This is the shutter of a DN80 butterfly valve: a disc that turns 90° on a vertical stem through its centre, which is the datum.

It closes into a rubber seat of 78 mm bore, 6 mm thick, backed by steel. Round the stem the seat has flats 37.2 mm above and below the datum, and the disc must seal there too. The rubber likes about 10% squeeze and is cut by sharp edges.

The stem is 14 mm in diameter and can be machined to suit your fixing. Breaking out of the seat takes about 29 N m; a jam at full air pressure can reach 60 N m. The disc must come off the stem with hand tools. Shut, it holds 16 bar of water at up to 95 °C from either side. Open, it enters pipes of 68 mm bore that begin 23 mm from the datum.

A 79.2 mm rim gives 0.6 mm of squeeze a side, 10% of the rubber. The hub ends stand 38 mm from the centre and press 0.8 mm into the flats. Rim and hub ends are turned, rounded and polished, because they wipe the seat on every stroke.

The disc is investment cast in 316 stainless steel, 8 mm thick at the middle and 6.6 mm near the rim. Bending beside the hub is about 50 MPa at 16 bar. Open, its chord 23 mm out is 64.5 mm, which passes the 68 mm pipe.

A 6 mm taper pin crosses hub and stem 20 mm above the centre. Driven home it seals both hub walls, and a punch on the small end removes it. At 29 N m its shear is 2,070 N / 29 mm² = 71 MPa. A 60 N m jam doubles that and is the weak case, to be tested.

The model, in FreeCAD:

```python
"""Disc."""

import math

import FreeCAD as App
import Part
from FreeCAD import Vector

X = Vector(1, 0, 0)
Z = Vector(0, 0, 1)
BODY_D = 118
STEM_D = 14
DISC_D, DISC_T, RIM_T, RIM_W, HUB_D, HUB_END_D, HUB_H = 79.2, 8, 6.6, 4.5, 21, 23, 38  # rim and hub ends squeeze the seat by 10 %, about 12 % between flanges
RIM_LAND, EDGE_BEVEL, EDGE_R = 1.5, 1, 1.2  # the edges that wipe the rubber are rounded and polished
PIN_D, PIN_L, PIN_Z, PIN_PROUD = 6, 24, 20, 2  # ISO 2339 taper pin, in a hole reamed through disc and stem together
PIN_TAPER, PIN_TIGHT, PIN_TIP = 1 / 50, 0.03, HUB_D / 2 + PIN_PROUD - PIN_L  # driven home it seals both hub walls, and it drives out from behind


def turned(profile, axis, rounded, radius):
    """Revolves a closed outline of (radius, place along the axis); the corners listed under rounded take the radius."""
    across = Z if axis == X else X
    corners = [across * r + axis * place for r, place in profile]
    bends = []
    for i, corner in enumerate(corners):
        if profile[i] in rounded:
            back = (corners[i - 1] - corner).normalize()
            onward = (corners[(i + 1) % len(corners)] - corner).normalize()
            inward = (back + onward).normalize()
            half = back.getAngle(onward) / 2
            first = corner + back * (radius / math.tan(half))
            middle = corner + inward * (radius / math.sin(half) - radius)
            last = corner + onward * (radius / math.tan(half))
            bends.append((first, middle, last))
        else:
            bends.append((corner,))
    edges = []
    for i, bend in enumerate(bends):
        edges.append(Part.LineSegment(bends[i - 1][-1], bend[0]).toShape())
        if len(bend) == 3:
            edges.append(Part.Arc(*bend).toShape())
    outline = Part.Face(Part.Wire(edges))
    return outline.revolve(Vector(0, 0, 0), axis, 360)


def both_halves(half):
    return half + [(r, -place) for r, place in half[::-1]]


def disc_casting():
    """The edges of the bevels are round."""
    r, land, end = DISC_D / 2, RIM_LAND / 2, HUB_END_D / 2
    rim = [(r - EDGE_BEVEL, land + EDGE_BEVEL), (r, land)]
    hub_end = [(end, HUB_H - EDGE_BEVEL), (end - EDGE_BEVEL, HUB_H)]
    plate = turned(both_halves([(0, DISC_T / 2), (HUB_D / 4, DISC_T / 2), (r - RIM_W, RIM_T / 2), *rim]), X, both_halves(rim), EDGE_R)
    plate = plate.common(Part.makeBox(BODY_D, BODY_D, 2 * HUB_H, Vector(-BODY_D / 2, -BODY_D / 2, -HUB_H)))
    hub = turned(both_halves([(HUB_D / 2, HUB_H - 6), (end, HUB_H - 2.5), *hub_end, (0, HUB_H)]), Z, both_halves(hub_end), EDGE_R)
    return plate.fuse(hub).removeSplitter()


def pin_taper(less=0):
    """Radius and x at both ends of the pin, or of its hole."""
    return [((PIN_D + along * PIN_TAPER - less) / 2, PIN_TIP + along) for along in (0, PIN_L)]


def pin_hole():
    (tip_r, tip_x), (head_r, head_x) = pin_taper(PIN_TIGHT)
    return Part.makeCone(tip_r, head_r, head_x - tip_x, Vector(tip_x, 0, PIN_Z), X)


disc = disc_casting()
disc = disc.cut(Part.makeCylinder(STEM_D / 2, DISC_D, Vector(0, 0, -DISC_D / 2)))
disc = disc.cut(pin_hole())

result = disc
Part.show(result)
```
